Under the frame of a log grapple, a cover is needed that logs can roll up against and that shields the cylinder rod above it; 200 are built a year. From the centre of the frame's underside, it bears on two flat ties that reach from 170 to 238 mm on either side, with M12 threads at ±90 mm along the jaws' direction and ±204 mm across it. The frame's outer walls stand at 238 mm and reach lower than the ties. Two 14 mm square bars, 260 mm long, will be welded underneath at ±100 mm. Logs press up with about 10 kN and scrape along it, and the cylinder must be reachable from below with hand tools.

Scraping bark and stones call for a hard surface, so the plate is 8 mm wear steel of 450 HB, laser-cut and bent. Between the ties it spans 340 mm. A log pressing with 10 kN across the middle gives 0.85 kNm, or about 270 MPa over the 300 mm long flat part, before the bars help.

The plate is 474 mm wide, which leaves 1 mm to each outer wall. At both ends a 236 mm wide lip is bent up by 25° on a 24 mm inside radius, so a log arriving from the side meets a slope and not an edge.

Four 13.5 mm holes match the threads in the ties. They are countersunk from below to 27 mm, which keeps the screw heads out of the logs' way and lets a depot take the cover off with one key.

The model, in build123d:

```python
"""Belly plate. Logs roll up against it, and it shields the rod. Screwed on, so that the cylinder can be reached.

The origin is the middle of the lower face, 8 mm below the ties' underside; X runs in the jaws' direction and Z up.
"""

import math
from build123d import *

K_FACTOR = 0.43
SIDE_T = 10
OUTER_Y = 248
INNER_Y = 170
BELLY_X = 150
BELLY_T = 8
BELLY_SCREW_X = 90
LIP_WIDTH, LIP_LENGTH, LIP_ANGLE, LIP_RADIUS = 236, 55, 25, 24
BELLY_SCREW_Y = (OUTER_Y - SIDE_T + INNER_Y) / 2


def joined(spans):
    """A face from arcs (start, middle, end) and corners, with straight lines between them."""
    edges = []
    for this, following in zip(spans, spans[1:] + spans[:1]):
        if len(this) == 3:
            edges.append(Edge.make_three_point_arc(*this))
        if (following[0] - this[-1]).length > 1e-6:
            edges.append(Edge.make_line(this[-1], following[0]))
    face = Face(Wire(edges))
    return face if face.normal_at().Z > 0 else -face


def outline(corners):
    """A face from corners (x, y) or (x, y, fillet radius)."""
    points, spans = [Vector(*c[:2]) for c in corners], []
    for k, (point, corner) in enumerate(zip(points, corners)):
        radius = corner[2] if len(corner) > 2 else 0
        back, ahead = (points[k - 1] - point).normalized(), (points[(k + 1) % len(points)] - point).normalized()
        half = math.radians(back.get_angle(ahead)) / 2
        reach, crown = radius / math.tan(half), radius / math.sin(half) - radius
        spans.append((point + back * reach, point + (back + ahead).normalized() * crown, point + ahead * reach) if radius else (point,))
    return joined(spans)


def both_sides(half):
    """Corners of the +x half, followed by their mirror images."""
    return [*half, *((-c[0], *c[1:]) for c in reversed(half))]


def allowance(angle, radius, t):
    return math.radians(angle) * (radius + K_FACTOR * t)


def folded(flat, t, bends):
    """Plate bent up from its flat; a bend is (way to the flange, where it starts, angle, inside radius)."""
    plate = Solid.extrude(flat, (0, 0, t))
    for way, start, angle, radius in bends:
        way, zone = Vector(way), allowance(angle, radius, t)
        axis = Axis(way * start + Vector(0, 0, t + radius), way.cross(Vector(0, 0, 1)))
        flange = plate.split(Plane(way * (start + zone), z_dir=way), Keep.TOP).translate(-way * zone)
        knee = Solid.revolve(flange.faces().sort_by(Axis((0, 0, 0), way))[0], angle, axis)
        plate = plate.split(Plane(way * start, z_dir=way), Keep.BOTTOM).fuse(knee, flange.rotate(axis, angle), tol=1e-4)
    return plate


TIE_HOLES = [(-BELLY_SCREW_X, 0), (BELLY_SCREW_X, 0)]
BELLY_BENDS = [((way, 0), BELLY_X + 1, LIP_ANGLE, LIP_RADIUS) for way in (1, -1)]
BELLY_HOLES = [(x, y) for x, _ in TIE_HOLES for y in (-BELLY_SCREW_Y, BELLY_SCREW_Y)]


def belly_plate_flat():
    edge, lip = OUTER_Y - SIDE_T - 1, LIP_WIDTH / 2
    quarter = [(BELLY_X, edge, 10), (BELLY_X, lip), (BELLY_X + LIP_LENGTH, lip, 15)]
    return outline(both_sides([*((x, -y, *r) for x, y, *r in quarter), *reversed(quarter)]))


with BuildPart() as belly:
    add(folded(belly_plate_flat(), BELLY_T, BELLY_BENDS))
    with Locations(*(Plane((x, y, 0), z_dir=(0, 0, -1)) for x, y in BELLY_HOLES)):
        CounterSinkHole(13.5 / 2, 27 / 2, counter_sink_angle=90)

result = belly.part
```
